Grip on smooth indoor floors is what keeps a two-wheel balancing robot upright, and this tyre provides it, at 6,000 a year. From the middle plane of its rim, each edge has a 50 mm seat between a rib at 9.6 mm and a lip at 11.2 mm; the lip is 53 mm across, the rim is 25.4 mm wide, and a sponge ring of 63 mm outside diameter and 14 mm width supports the tread from within. The axle must stand 33.5 mm above the floor, and the robot's body begins 19.6 mm inboard of the middle plane. It carries 8 N in normal driving and 50 N under a hand, passes up to 0.44 N m to the rim without glue, and must go on by hand.

The tyre has to stretch over a 53 mm lip and then hold by itself, so it is moulded in natural rubber with a 48.8 mm bore. That asks for 9% stretch during fitting and leaves 2.5% on the seat. Each bead is 2 mm wide in a 1.6 mm groove, so it is pinched by 0.4 mm. At 0.44 N m the two beads share 440 / 25 = 18 N.

The crown is only 1.5 mm thick, so it can flatten on the sponge. Blocks 1 mm high bring the diameter from 65 to 67 mm, which sets the axle height. There are 24 pitches round, with hooked blocks in the middle and others that run over the shoulders, cut by sipes 0.8 mm wide.

Tread on the crown and shoulders can't leave a two-part mould. Four tread segments and two sidewall plates form the outside, and the tyre is stripped off a mandrel.

The model, in CadQuery:

```python
"""Tyre."""

from math import cos, degrees, radians, sin
import cadquery as cq

TYRE_D, TYRE_W, TREAD = 65, 26, 1  # the tread blocks stand on the nominal diameter
AXLE_Z = TYRE_D / 2 + TREAD
RIM_W = 25.4
LIP_D = 53
LIP_T = 1.5
BEAD_SEAT_D = 50
BEAD_W = 2
TYRE_STRETCH = 1.2  # the bead is moulded this much under the rim's diameter
TREAD_N = 24
SIPE_W = 0.8
TREAD_BLOCK = [(-4.2, 4.2), (-6.7, 1.4), (-5.8, -3.8), (1.2, -3.8), (1.2, -0.5), (-3.2, -0.5)]  # across, along
TREAD_SIPE = [(-5.4, 1), (-4.9, -2.55), (-0.6, -2.55), (-0.6, -1.75), (-4.2, -1.75), (-4.6, 1)]
SHOULDER_IN, SHOULDER_L, SHOULDER_LAG, SHOULDER_CUT = 7.7, 7.6, 2.6, 1.7


def polar(r, angle):
    return r * cos(radians(angle)), r * sin(radians(angle))


def sector(start, end, z0, z1):
    """A prism through the tread between two radial planes, which lie start and end along the tyre from +x."""
    angles = [degrees(along / AXLE_Z) for along in (start, end)]
    fan = [polar(LIP_D / 2, angles[0]), polar(AXLE_Z + 2, angles[0]), polar(AXLE_Z + 2, angles[1]), polar(LIP_D / 2, angles[1])]
    return cq.Workplane("XY").workplane(offset=z0).polyline(fan).close().extrude(z1 - z0)


TREAD_PLANE = cq.Plane(origin=(TYRE_D / 2 - 2, 0, 0), xDir=(0, 0, 1), normal=(1, 0, 0))


def middle_block():
    """A hooked block with its L-shaped sipe."""
    outer = cq.Workplane("XY").cylinder(TYRE_W, AXLE_Z).rotate((0, 0, 0), (0, 0, 1), 180)
    return (
        cq.Workplane(TREAD_PLANE)
        .polyline(TREAD_BLOCK).close()
        .polyline(TREAD_SIPE).close()
        .extrude(2 + 2 * TREAD)
        .intersect(outer)
    )


def shoulder_block():
    """A block that runs over the shoulder, with a C-shaped sipe and a notch."""
    side, half, sipe = TYRE_W / 2, SHOULDER_L / 2, SHOULDER_L / 2 - 1.1
    block = (
        cq.Workplane("XZ")
        .moveTo(AXLE_Z - 0.6, 10.6)
        .lineTo(AXLE_Z - 0.1, SHOULDER_IN)
        .lineTo(AXLE_Z - 4, SHOULDER_IN)
        .lineTo(AXLE_Z - 4, side - 0.9)
        .lineTo(AXLE_Z - 2.9, side - 0.1)
        .radiusArc((AXLE_Z - 0.6, 10.6), 2.8)
        .close()
        .revolve(degrees(SHOULDER_L / AXLE_Z), (0, 0, 0), (0, 1, 0))
    )
    block = block.cut(sector(half - sipe, half + sipe, SHOULDER_IN + 1, SHOULDER_IN + 1 + SIPE_W))
    for start in (half - sipe, half + sipe - SIPE_W):
        block = block.cut(sector(start, start + SIPE_W, SHOULDER_IN + 1, side - 1.3))
    block = block.cut(sector(half - SIPE_W / 2, half + SIPE_W / 2, side - 2.2, side))
    corner = (
        cq.Workplane("XY")
        .box(10, SHOULDER_CUT, SHOULDER_CUT)
        .rotate((0, 0, 0), (1, 0, 0), 45)
        .translate((AXLE_Z, 0, SHOULDER_IN))
    )
    for along in (0, SHOULDER_L):
        block = block.cut(corner.rotate((0, 0, 0), (0, 0, 1), degrees(along / AXLE_Z)))
    return block


def tyre_room():
    """The hollow in the tyre, out to the axis."""
    crown, bead = TYRE_D / 2 - 1.5, RIM_W / 2 - LIP_T - BEAD_W
    return (
        cq.Workplane("XZ")
        .moveTo(0, -bead)
        .lineTo(LIP_D / 2 + 0.5, -bead)
        .lineTo(crown - 2.8, -bead - 1.7)
        .threePointArc((crown - 1.3, -bead - 1.4), (crown - 0.4, -bead))
        .lineTo(crown, -7)
        .lineTo(crown, 7)
        .lineTo(crown - 0.4, bead)
        .threePointArc((crown - 1.3, bead + 1.4), (crown - 2.8, bead + 1.7))
        .lineTo(LIP_D / 2 + 0.5, bead)
        .lineTo(0, bead)
        .close()
        .revolve(360, (0, 0, 0), (0, 1, 0))
    )


def tyre_outside():
    """The tyre as a solid, before it is hollowed."""
    r, side, lip, bead = TYRE_D / 2, TYRE_W / 2, LIP_D / 2 + 0.05, RIM_W / 2 - LIP_T
    middle = middle_block()
    shoulder = shoulder_block().rotate((0, 0, 0), (0, 0, 1), -degrees((SHOULDER_LAG + SHOULDER_L / 2) / AXLE_Z))
    tyre = (
        cq.Workplane("XZ")
        .moveTo(0, -bead)
        .lineTo(lip, -bead)
        .lineTo(lip, -RIM_W / 2)
        .lineTo(r - 3.3, -side)
        .threePointArc((r - 1.5, -12), (r - 0.6, -10.2))
        .lineTo(r, -7.2)
        .lineTo(r, 7.2)
        .lineTo(r - 0.6, 10.2)
        .threePointArc((r - 1.5, 12), (r - 3.3, side))
        .lineTo(lip, RIM_W / 2)
        .lineTo(lip, bead)
        .lineTo(0, bead)
        .close()
        .revolve(360, (0, 0, 0), (0, 1, 0))
    )
    blocks = []
    for i in range(TREAD_N):
        for flip in (0, 180):
            place = cq.Location((0, 0, 0), (0, 0, 1), i * 360 / TREAD_N) * cq.Location((0, 0, 0), (1, 0, 0), flip)
            blocks += [block.val().moved(place) for block in (middle, shoulder)]
    return cq.Workplane(obj=tyre.val().fuse(*blocks).clean())


result = (
    tyre_outside()
    .cut(tyre_room())
    .cut(cq.Workplane("XY").cylinder(TYRE_W, (BEAD_SEAT_D - TYRE_STRETCH) / 2))
)
```
